On each side of a palletizing robot's plinth an arm sticks out, stops the pallet and holds a removable 80 mm square guide tube; 600 are needed a year. Measured outward from the plinth's vertical side, which is steel and runs from the floor to the deck top at 165 mm, the guide lies inside the arm from 320 mm on, its top 157 mm above the floor, with M6 threads in its top at 360, 440 and 520 mm, and a 6 mm plate closes the arm's end at 560 mm. The pallet meets a vertical face 75 mm in front of the guide's centreline, the arm's top may not stand above the deck, and a pallet truck can push with 2 kN on the guide 1,070 mm out, in a dusty hall.

The push bends this arm sideways, with 2 kN x 1.07 m = 2.14 kN m at the root. I lay a 150 x 100 mm S235 box section with 8 mm walls on its side, so that the 150 mm resists it. The stress is about 15 MPa, which leaves plenty for knocks and for the weld.

Half of 150 mm also puts the face 75 mm from the guide's centreline, so the tube itself is the pallet stop. With its top level with the deck, the 8 mm wall leaves the guide's top at 157 mm. Inside there is 134 x 84 mm, so the guide slides in freely.

The tube is sawn square to 554 mm, which leaves 6 mm for the end plate. Three 6.6 mm holes in the top wall match the guide's threads and are its only machining. It is welded to the plinth and coated with it.

The model, in CadQuery:

```python
"""Wing, the arm on the plinth's side. x runs outward from the plinth's middle, so that its side is at x = 380; z = 0 is 115 mm above the floor."""

import cadquery as cq

CLEARANCE = {3: 3.4, 4: 4.5, 5: 5.5, 6: 6.6, 8: 9, 10: 11, 12: 13.5}
PLINTH_W = 760
BEAM_H, BEAM_W, BEAM_WALL, BEAM_R = 150, 100, 8, 12  # box section
WING_END = 940
GUIDE_SCREWS = (740, 820, 900)
LEG_PLATE = 6


def bar(w, h, r, length):
    """A bar with rounded edges, outward from the plinth's side."""
    return cq.Workplane("YZ", origin=(PLINTH_W / 2, 0, 0)).rect(w, h).extrude(length).edges("|X").fillet(r)


def box_section(w, h, wall, r, length):
    return bar(w, h, r, length).cut(bar(w - 2 * wall, h - 2 * wall, max(r - wall, 0.5), length))


wing = (
    box_section(BEAM_H, BEAM_W, BEAM_WALL, BEAM_R, WING_END - LEG_PLATE - PLINTH_W / 2)
    .faces(">Z")
    .workplane(origin=(0, 0, BEAM_W / 2))
    .pushPoints([(x, 0) for x in GUIDE_SCREWS])
    .hole(CLEARANCE[6], BEAM_WALL)
)

result = wing
```
